Two of these hold one slide's base crosswise on the carriage of another, one along each flank. From the base's centre plane and the carriage's flat top, the flank stands at 16.5 mm and has a groove from 4.2 to 6.6 mm up, whose bottom lies at 14.6 mm. On each side the carriage offers two 6-32 threads, 7.9 mm deep, 20.32 mm out and 18.54 mm apart. Nothing may reach past 25 mm, where the carriage ends. One flank may see 130 N of lift, and the joint must not slip along the groove under 89 N. The base has to be set square and shifted by hand before it is tightened. The order is for 800 a year.

The piece has one section throughout, so it is sawn from an extruded 6061-T6 profile, 30.48 mm long, and drilled in a jig with two 3.65 mm holes.

It works as a lever. A lip reaches into the groove to 15 mm and presses on its lower face; a heel 1.2 mm wide stands on the carriage at the outer edge, 24 mm out. The underside between them is raised 0.3 mm, so only lip and heel touch. From the lever arms, 3.1 and 7.6 mm, the lip gets 40 % of the bolt force.

At a friction of 0.15, 89 N needs 593 N of clamping, or 297 N a lip. That is 297 / 0.4 / 2 = 371 N a bolt, easy for a 6-32. The 130 N of lift is smaller still.

Gaps of 0.3 mm to the flank and 0.4 mm to the groove's bottom leave room to set the base square. Height is 6.35 mm.

CAD program (FreeCAD, mm):

```python
"""Cleat."""

import FreeCAD as App
import Part
from FreeCAD import Vector

PATTERN_L, PATTERN_W = 40.64, 18.54  # hole pattern of the slide family
PATTERN_HOLE = 3.65  # clears a 6-32 bolt
FOOT_Y = 16.5
GROOVE_Y = 14.6
GROOVE_Z0 = 4.2
CLEAT_L, CLEAT_H, CLEAT_BEVEL = 30.48, 6.35, 0.5
CLEAT_Y0, CLEAT_Y1, CLEAT_LIP_Y = FOOT_Y + 0.3, 24, GROOVE_Y + 0.4
HEEL_W, HEEL_H = 1.2, 0.3  # it stands on its heel and its lip only


def cleat_outline():
    """As (y, z), with y measured from the bolt holes; the lip points to -y."""
    outline = [
        (CLEAT_Y1, 0), (CLEAT_Y1, CLEAT_H - CLEAT_BEVEL), (CLEAT_Y1 - CLEAT_BEVEL, CLEAT_H), (CLEAT_LIP_Y, CLEAT_H), (CLEAT_LIP_Y, GROOVE_Z0), (CLEAT_Y0, GROOVE_Z0),
        (CLEAT_Y0, HEEL_H), (CLEAT_Y1 - HEEL_W, HEEL_H), (CLEAT_Y1 - HEEL_W, 0),
    ]
    return [(y - PATTERN_L / 2, z) for y, z in outline]


points = [Vector(-CLEAT_L / 2, y, z) for y, z in cleat_outline()]
profile = Part.Face(Part.makePolygon(points + points[:1]))
cleat = profile.extrude(Vector(CLEAT_L, 0, 0))
for x in (-PATTERN_W / 2, PATTERN_W / 2):
    cleat = cleat.cut(Part.makeCylinder(PATTERN_HOLE / 2, CLEAT_H + 2, Vector(x, 0, -1)))

result = cleat
Part.show(result)
```
